An encoder rides on the tail of a motor shaft and must not turn with it. Your part ties its body to the motor's end bracket. It lies flat between the bracket's seats in front and the body's behind; angles are about the shaft's axis. The body has two M3 threads at radius 16 mm, at 45° and 225°, on a nose 38 mm across. The bracket has two M3 threads at radius 32 mm, at 135° and 315°. A 15 mm hub turns in the middle, with a circlip on it that is 19.1 mm across and flush with the body's front face; the surrounding cover is 76 mm in bore. The tail can shift sideways by 0.05 mm and also moves a little along the shaft. The encoder's small bearings should feel as little of that as possible, yet the body must be held firmly against rotation. On assembly the body is trimmed by up to 1° either way. About 115 °C; 2,000 a year.

The part must be soft along the shaft, give a little sideways, and be stiff in rotation. A flat gimbal does this: a ring fixed to the body at two opposite points, and to the bracket at two others a quarter turn away. Being thin, it bends easily out of its plane; twisting the body loads it in its plane, where it is stiff.

I make it of 0.3 mm hard 301 strip, which keeps its spring at 115 °C. The ring is 52 mm outside and 49 mm inside. That leaves it only 1.5 mm wide, as a sideways shift also loads it in its plane. Taken as four arcs clamped at the ears, a ring 2.5 mm wide would resist with about 2,100 N/mm, so the tail's 0.05 mm would put about 100 N on the small bearings. At 1.5 mm wide the ring resists with about 500 N/mm and passes about 25 N, and still holds the body with over 400 N m per radian, ample against the drag of such small bearings.

Ears carry the screw holes at radius 16 mm and radius 32 mm. The outer holes are slots with 2 mm of travel, or about 1.8° either way, for the trim. Laser cutting needs no die at this number and leaves the strip flat, so the spring goes in without preload.

CAD program (CadQuery, mm):

```python
"""Leaf spring."""

import cadquery as cq

LEAF_T, LEAF_D, LEAF_ID, LEAF_EAR_W = 0.3, 52, 49, 8
LEAF_INNER_R, LEAF_OUTER_R, LEAF_ANGLE = 16, 32, 45
CLEARANCE = {2: 2.2, 3: 3.4, 4: 4.5, 5: 5.5, 8: 9}


def ears(r, length, width, angle):
    return (
        cq.Workplane("XY")
        .polarArray(r, angle, 360, 2)
        .rect(length, width)
        .extrude(LEAF_T)
        .edges("|Z")
        .fillet(2)
    )


def leaf_spring():
    """A gimbal ring without preload: stiff against turning, soft along the shaft, and narrow enough to give a little sideways.
    The outer holes are slots, to trim the body by up to a degree either way."""
    inner_ears = ears(
        (LEAF_INNER_R + LEAF_ID / 2 - 2) / 2,
        LEAF_ID / 2 - LEAF_INNER_R + 9,
        LEAF_EAR_W,
        LEAF_ANGLE,
    )
    outer_ears = ears(
        (LEAF_OUTER_R + LEAF_D / 2) / 2,
        LEAF_OUTER_R - LEAF_D / 2 + 7,
        LEAF_EAR_W + 2,
        LEAF_ANGLE + 90,
    )
    return (
        cq.Workplane("XY")
        .circle(LEAF_D / 2)
        .circle(LEAF_ID / 2)
        .extrude(LEAF_T)
        .union(inner_ears)
        .union(outer_ears)
        .polarArray(LEAF_INNER_R, LEAF_ANGLE, 360, 2)
        .circle(CLEARANCE[3] / 2)
        .cutBlind(LEAF_T)
        .polarArray(LEAF_OUTER_R, LEAF_ANGLE + 90, 360, 2)
        .slot2D(2 + CLEARANCE[3], CLEARANCE[3], 90)
        .cutBlind(LEAF_T)
    )


result = leaf_spring()
```
